- Cantilever that carries a robot's horizontal axis module.
- Datum: middle of the module's mounting face at its base's motor end; x outward along the arm, y back, z up.
- Module: 48 mm high, in front. M4 threads at x -13, z ±9, and at x 60, 220, 380, z ±16.5. 3 mm dowels at x 30 and 350, z -16.5.
- Its sensors reach down to z -33 at x 66, 88 and 380, and are serviced from below.
- Saddle: top at z -25, ending at x 15. M6 screws rise at x -46, -22 and 4, 4 mm dowels at x -34 and -9, all at y 6. The axis beneath ends at x 13.
- Behind: a gusset (M4 at x 6, z -3 and 13), a cable trough (M4 at x 160, 260, 350, z -31) and two cable clamps (M4 at x -49 and 97, z 21).
- Load: 88 N at x 364 and about y -110, with the tool's tip at z -297 when it works; 5 m/s² sideways.
- 60 a year.

The load hangs 349 mm beyond the saddle, so the arm needs height. The arm is an angle with a wall 12 mm thick and 71 high. It bends by FL³/3EI = 88 x 349³ / (3 x 70,000 x 358,000) = 0.05 mm.

A shelf 7 mm thick reaches 40 mm forward under the module. It stiffens the arm sideways, where braking 9 kg at 5 m/s² gives 45 N, and passes 2 mm below the sensors. Two windows in it give a key access to them.

The load also hangs 116 mm in front of the wall's middle, and an angle is weak in twist. With J = (71 x 12³ + 40 x 7³) / 3 = 45,500 mm⁴, the arm alone turns by TL/GJ = 10,200 x 349 / (26,000 x 45,500) = 0.003 rad. That lowers the load by 0.35 mm, seven times as much as bending does, and swings the tool's tip, 259 mm below the shelf's middle, back by 0.8 mm. The module's base takes some of this. The rest is steady at each reach only while the load stays the same. The ICs that the robot moves weigh under a gram, so its positions must be taught with the tool that it works with, and afresh when that is changed.

The section is constant, so I extrude it in 6063-T6, mill the seats and anodise it. The module's seat stands 1 mm proud, so only that band needs milling.

For the first 72 mm, the shelf and the wall's lowest 17 mm are cut away. The foot then stands on the saddle, and the shelf starts 3 mm clear of the axis beneath. There the wall is 54 mm high: 30.7 N m / 5,832 mm³ = 5 MPa. Without the shelf, braking bends it across its 12 mm: 15.7 N m / 1,296 mm³ = 12 MPa. Together that is 17 MPa, about a tenth of the alloy's yield strength.

The module's inner dowel has a round hole and the outer one a 7 mm slot, so their spacing needn't match exactly.

CAD program (build123d, mm):

```python
"""Arm beam. An angle behind and under the Y module; its origin is that of the module."""

import math
from types import SimpleNamespace as Sizes
from build123d import *

RIGHT, LEFT, BACK, FRONT, UP, DOWN = (1, 0, 0), (-1, 0, 0), (0, 1, 0), (0, -1, 0), (0, 0, 1), (0, 0, -1)
SIDES = (-1, 1)
CUT = Mode.SUBTRACT
COARSE = {2.5: 0.45, 3: 0.5, 4: 0.7, 5: 0.8, 6: 1, 8: 1.25, 10: 1.5}
CLEAR = {2.5: 2.9, 3: 3.4, 4: 4.5, 5: 5.5, 6: 6.6, 8: 9}
COUNTERBORE = {2.5: 5, 3: 6, 4: 7.5, 5: 9.5, 6: 11, 8: 14}
DOWEL = Sizes(length=10, proud=4, fit=0.02)  # pressed into one piece and a slip fit in the other
BEAM_TOP = 968
CABLE_CLAMP = Sizes(bores={"Small": 7, "Large": 14}, wide=10, wall=1.2, foot=3.5, ear=6, bolt=4)
WIDE = Sizes(
    name="Wide", half=30, shoulder=28.5, ledge=24, top=46, high=50, table=56, cover=40, throat=20, lip=17, axis=31,
    ports=[(24, 36), (25, 16)], port_d=4, foot=25, block=24, collar=0, mount=49, mount_half=30, mount_high=61,
    screw=12, journal=8, fine=1, lock=(16, 13), stub=6, bearing=(8, 22, 7), floating=(8, 16, 5), clip=6, coupling=27, access=RIGHT,
    abutment=17, retainer=36, retainer_pcd=29, clamp=10, bumper=10.5,
    nut=22, nut_l=34, flange=37, flange_t=6, nut_bolt=4, nut_pcd=29, slider=60.4, slider_pitch=86, slider_holes=28, slider_screw=25,
    carriage=154, wings=124, passage=16, cap=22, taper=1, table_bolt=5, table_x=25.3, table_rows=(-50, 23, 41), dowel=4, dowel_at=-12, cover_bolt=10,
    frame=60, pilot=50, pcd=70, motor_bolt=5, motor_flange=8, shaft=14, shaft_l=30)
SLIM = Sizes(
    name="Slim", half=24, shoulder=22.5, ledge=19.5, top=40, high=44, table=50, cover=31, throat=17, lip=14, axis=30,
    ports=[(19.75, 31), (16.5, 4)], port_d=3, foot=16.5, block=26, collar=16, mount=51, mount_half=24, mount_high=50,
    screw=10, journal=6, fine=0.75, lock=(12.5, 10), stub=5, bearing=(6, 17, 6), floating=(6, 13, 5), clip=5, coupling=19, access=DOWN,
    abutment=13.5, retainer=30, retainer_pcd=23.5, clamp=6.5, bumper=9,
    nut=20, nut_l=28, flange=32, flange_t=5, nut_bolt=3, nut_pcd=26, slider=46.1, slider_pitch=47, slider_holes=15, slider_screw=8,
    carriage=86, wings=56, passage=12, cap=22, taper=3, table_bolt=4, table_x=20, table_rows=(-18, 18), dowel=3, dowel_at=-8, cover_bolt=7,
    frame=38, pilot=30, pcd=45, motor_bolt=3, motor_flange=5, shaft=8, shaft_l=25)
BLOCK_FEET = [(-9, -SLIM.block / 2), (9, -SLIM.block / 2)]
PAD_T = 6
X_AT = Vector(-7, 152, BEAM_TOP + PAD_T)
Y = Sizes(name="Y", kind=SLIM, length=432, at=294, stroke=(-230, 70), lead=10, motor=68, encoder=38, sensor_side=1, plug=LEFT,
          feet=(60, 220, 380), dowels=(30, 350), spare=(16, 104, 377, 400), bumpers=("Bumper", "Long bumper"),
          sockets={"power": (0, 25, UP), "encoder": (0, 8, FRONT)})
SADDLE_T = 8
SADDLE_Z = X_AT.Z + WIDE.table
SADDLE_TOP = SADDLE_Z + SADDLE_T
Y_AT = Vector(10, 564, SADDLE_TOP + 1 + SLIM.half)
ARM = Sizes(x=(-46, 414), step=26, wall=12, top=1092, under=1021, shelf=7, reach=40, land=-26)
ARM_BOLTS = [(x, Y_AT.Y + ARM.wall / 2) for x in (-36, -12, 14)]
ARM_DOWELS = [(x, Y_AT.Y + ARM.wall / 2) for x in (-24, 1)]
ARM_SLOT = 7  # takes the Y module's outer dowel, so that the dowels' distance needn't match
ARM_WINDOWS = Sizes(x=((58, 116), (366, 406)), y=(529, 561), corner=6)  # in the shelf, for the Y sensors' screws and plugs
ARM_CLAMPS, ARM_CLAMP_Z = {-39: (4, 0, 1), 107: (4, 0, -1)}, 1084  # the x of each cable clamp's screw, and the way of the cables
GUSSET = Sizes(x=16, wall=12, long=44, high=50, feet=(22, 34), ties=(22, 38))
Y_TROUGH = Sizes(x=(150, 412), floor=1019, wide=60, bolts=(170, 270, 360), bolt_z=1032)


def facing(point, way, along=None):
    """A place whose z points that way, and whose x lies along."""
    return Plane(point, x_dir=along, z_dir=way).location


def outline(points):
    """A sketch through (u, v) or (u, v, corner radius)."""
    with BuildSketch() as sketch:
        Polygon(*[p[:2] for p in points], align=None)
        for radius in sorted({p[2] for p in points if len(p) > 2}):
            corners = [p[:2] for p in points if p[2:] == (radius,)]
            fillet([v for v in sketch.vertices() if any(math.dist((v.X, v.Y), c) < 1e-4 for c in corners)], radius)
    return sketch.sketch


def oblong(u, v, radius):
    return outline([(u[0], v[0], radius), (u[1], v[0], radius), (u[1], v[1], radius), (u[0], v[1], radius)])


def slots(spots, length, wide, turn=0):
    with BuildSketch() as sketch:
        with Locations(*spots):
            SlotOverall(length, wide, rotation=turn)
    return sketch.sketch


def prism(sketch, axis, span, mode=Mode.ADD):
    """Extrudes a sketch in (y, z), (x, z) or (x, y) along the remaining axis."""
    plane, way = {"x": (Plane.YZ, RIGHT), "y": (Plane.XZ, BACK), "z": (Plane.XY, UP)}[axis]
    extrude(Pos(Vector(way) * min(span)) * plane.location * sketch, amount=abs(span[1] - span[0]), dir=way, mode=mode)


def block(x, y, z, mode=Mode.ADD):
    with Locations((min(x), min(y), min(z))):
        Box(*(abs(b - a) for a, b in (x, y, z)), align=Align.MIN, mode=mode)


def bosses(spots, way, d, length, mode=Mode.ADD):
    with Locations(*[facing(spot, way) for spot in spots]):
        Cylinder(d / 2, length, align=(Align.CENTER, Align.CENTER, Align.MIN), mode=mode)


def holes(spots, way, d, depth):
    bosses(spots, way, d, depth, CUT)


def tapped(spots, way, d, depth):
    """Blind threads, drilled two pitches deeper."""
    holes(spots, way, d, depth)
    holes(spots, way, round(d - COARSE[d], 2), depth + 2 * COARSE[d])


def counterbored(spots, way, d, depth, grip):
    """Holes for cap screws that leave grip under the head."""
    holes(spots, way, CLEAR[d], depth)
    holes(spots, way, COUNTERBORE[d], depth - grip)


def dowel_holes(spots, way, d, depth=DOWEL.proud + 0.5, fit=DOWEL.fit):
    """Reamed blind, and drilled deeper."""
    holes(spots, way, d + fit, depth)
    holes(spots, way, d - 0.2, depth + 0.8)


def base_dowels(axis):
    return [(axis.kind.foot, y) for y in axis.dowels]


def module_feet(axis):
    """The mounting threads of a slim module, across and along."""
    return BLOCK_FEET + [(side * SLIM.foot, y) for y in axis.feet for side in SIDES]


def arm_section():
    top, under = ARM.top - Y_AT.Z, ARM.under - Y_AT.Z
    # The module's seat stands out from the wall, to be milled
    return outline([(0, top), (0, ARM.land), (1, ARM.land - 1), (1, under + ARM.shelf, 2), (-ARM.reach, under + ARM.shelf, 0.5), (-ARM.reach, under, 0.5),
                    (ARM.wall, under, 0.5), (ARM.wall, top, 0.5)])


x0, y0, z0 = Y_AT
with BuildPart() as arm:
    prism(arm_section(), "x", [x - x0 for x in ARM.x])
    block((ARM.x[0] - x0, ARM.step - x0), (-ARM.reach, ARM.wall), (ARM.under - z0, SADDLE_TOP - z0), CUT)
    (across, inner), (_, outer) = base_dowels(Y)
    dowel_holes([(inner, 0, -across)], BACK, SLIM.dowel, ARM.wall)
    prism(slots([(outer, -across)], ARM_SLOT, SLIM.dowel + DOWEL.fit), "y", (0, ARM.wall), CUT)
    dowel_holes([(x - x0, ARM.wall / 2, SADDLE_TOP - z0) for x, _ in ARM_DOWELS], UP, WIDE.dowel)
    counterbored([(along, ARM.wall, -across) for across, along in module_feet(Y)], FRONT, 4, ARM.wall, 5)
    tapped([(x - x0, ARM.wall / 2, SADDLE_TOP - z0) for x, _ in ARM_BOLTS], UP, 6, 14)
    holes([(GUSSET.x - x0, 0, SADDLE_TOP + z - z0) for z in GUSSET.ties], BACK, 4, ARM.wall)
    holes([(x - x0, 0, Y_TROUGH.bolt_z - z0) for x in Y_TROUGH.bolts], BACK, 4, ARM.wall)
    holes([(x - x0, 0, ARM_CLAMP_Z - z0) for x in ARM_CLAMPS], BACK, CABLE_CLAMP.bolt, ARM.wall)
    for window in ARM_WINDOWS.x:
        prism(oblong([x - x0 for x in window], [y - y0 for y in ARM_WINDOWS.y], ARM_WINDOWS.corner), "z", (ARM.under - z0, 0), CUT)

result = arm.part
```
